An inspection machine stands on lugs along both sides of its steel bed. Design the lug; we need 60 a year.

Datum: the vertical outer face of the bed's hollow beam, which spans 30 to 130 mm above the floor, and the lug's own middle line.
- An M20 levelling screw stands 36 mm out from the face and 26 mm to one side of the middle. It presses on a loose pad on the floor.
- An M16 floor anchor passes 36 mm out and 26 mm to the other side.
- Along one side of the bed, cable trays meet end to end at the lug's middle. Their upright walls, 2 mm thick, lie against the lug's end, 70 mm out. One M6 x 12 screw holds each tray, 15 mm from the middle and 70 mm above the floor.

Allow 4 kN upward from the levelling screw. The room is dry and indoors.

The screw pushes up 36 mm from the beam, so this is a short cantilever. I make it a flat block of S235, 70 x 110 x 20 mm, laser-cut and welded to the beam by its long edge. At the weld 4,000 N x 36 mm = 144 N m acts on 110 x 20²/6 = 7,330 mm³, which gives 20 MPa.

Strength alone would allow a thinner plate. The 20 mm gives the M20 thread a full diameter of engagement, and leaves room for M6 holes in the end face. Those are blind, 14 mm deep, and stop almost 12 mm short of the levelling thread.

The anchor hole is 17.5 mm, plain. A width of 110 mm leaves 19 mm of steel beside the M20 thread. The two outer corners are rounded to 15 mm, since they stick out at ankle height. The holes are drilled after welding, so distortion does not shift them.

The part in build123d (millimetres):

```python
"""Foot lug. x runs out from the beam's face, y along the beam from the lug's middle, z up from the lug's underside, 60 mm above the floor."""

import math
from typing import NamedTuple
from build123d import *

X, Y, Z = Vector(1, 0, 0), Vector(0, 1, 0), Vector(0, 0, 1)
SIDES = (-1, 1)  # left, right
PITCH = {3: 0.5, 4: 0.7, 5: 0.8, 6: 1, 8: 1.25, 10: 1.5, 12: 1.75, 20: 2.5}  # ISO 261
CLEAR = {3: 3.4, 4: 4.5, 5: 5.5, 6: 6.6, 8: 9, 10: 11, 12: 13.5, 16: 17.5, 20: 22}  # ISO 273
BEAM = (150, 100, 9)
BEAM_X = 545
BED_OUTER = BEAM_X + BEAM[0] / 2
LUG, LUG_Z, LUG_Y, LUG_PITCH, LUGS, LUG_HOLES = (70, 110, 20), 60, -1420, 570, 6, (36, 26)
TRAY_T = 2
TRAY_X = -BED_OUTER - LUG[0]


def frame(origin, x=X, z=Z):
    return Plane(origin, x, z).location


def grid(dx, dy, x=0, y=0):
    return [(x + i * dx / 2, y + j * dy / 2) for i in (SIDES if dx else (0,)) for j in (SIDES if dy else (0,))]


class Screws(NamedTuple):
    """Like screws: spots lie on the tapped face, z toward the heads, which bear grip above it."""
    d: int
    length: int
    grip: float
    spots: list
    kind: str


def screws(d, length, grip, faces, points=((0, 0),), kind="Screw"):
    faces = faces if isinstance(faces, list) else [faces]
    return Screws(d, length, grip, [face * Pos(x, y) for face in faces for x, y in points], kind)


AT_LUGS = [[frame((s * BED_OUTER, LUG_Y + k * LUG_PITCH, LUG_Z), X * s) for k in range(LUGS)] for s in SIDES]
AT_TRAYS = [Pos(TRAY_X, LUG_Y + (k + 0.5) * LUG_PITCH, 0) for k in range(LUGS - 1)]
TRAY_SCREWS = screws(6, 12, TRAY_T, [t * frame((0, 0, LUG_Z + LUG[2] / 2), Y, -X) for t in AT_TRAYS], grid(LUG_PITCH - 30, 0), "Button screw")


def rounds(d, z0, z1, places=((0, 0),), mode=Mode.ADD):
    """A cylinder from z0 to z1 at each place."""
    with Locations(*[(p if isinstance(p, Location) else Pos(*p)) * Pos(0, 0, (z0 + z1) / 2) for p in places]):
        Cylinder(d / 2, abs(z1 - z0), mode=mode)


def bores(d, z0, z1, places=((0, 0),)):
    rounds(d, z0, z1, places, Mode.SUBTRACT)


def own(place, pattern):
    return [place.inverse() * spot for spot in pattern.spots]


def tap_blind(place, *patterns):
    for p in patterns:
        thread = math.ceil(p.length - p.grip + 2 * PITCH[p.d])
        bores(p.d, -thread, 0, own(place, p))
        bores(round(p.d - PITCH[p.d], 1), -thread - math.ceil(2 * PITCH[p.d]), 0, own(place, p))


with BuildPart() as lug:
    Box(*LUG, align=(Align.MIN, Align.CENTER, Align.MIN))
    fillet(lug.edges().filter_by(Axis.Z).group_by(Axis.X)[-1], 15)
    bores(20, 0, LUG[2], [(LUG_HOLES[0], -LUG_HOLES[1])])
    bores(CLEAR[16], 0, LUG[2], [LUG_HOLES])  # for an M16 floor anchor
    tap_blind(AT_LUGS[0][1], TRAY_SCREWS)

result = lug.part
```
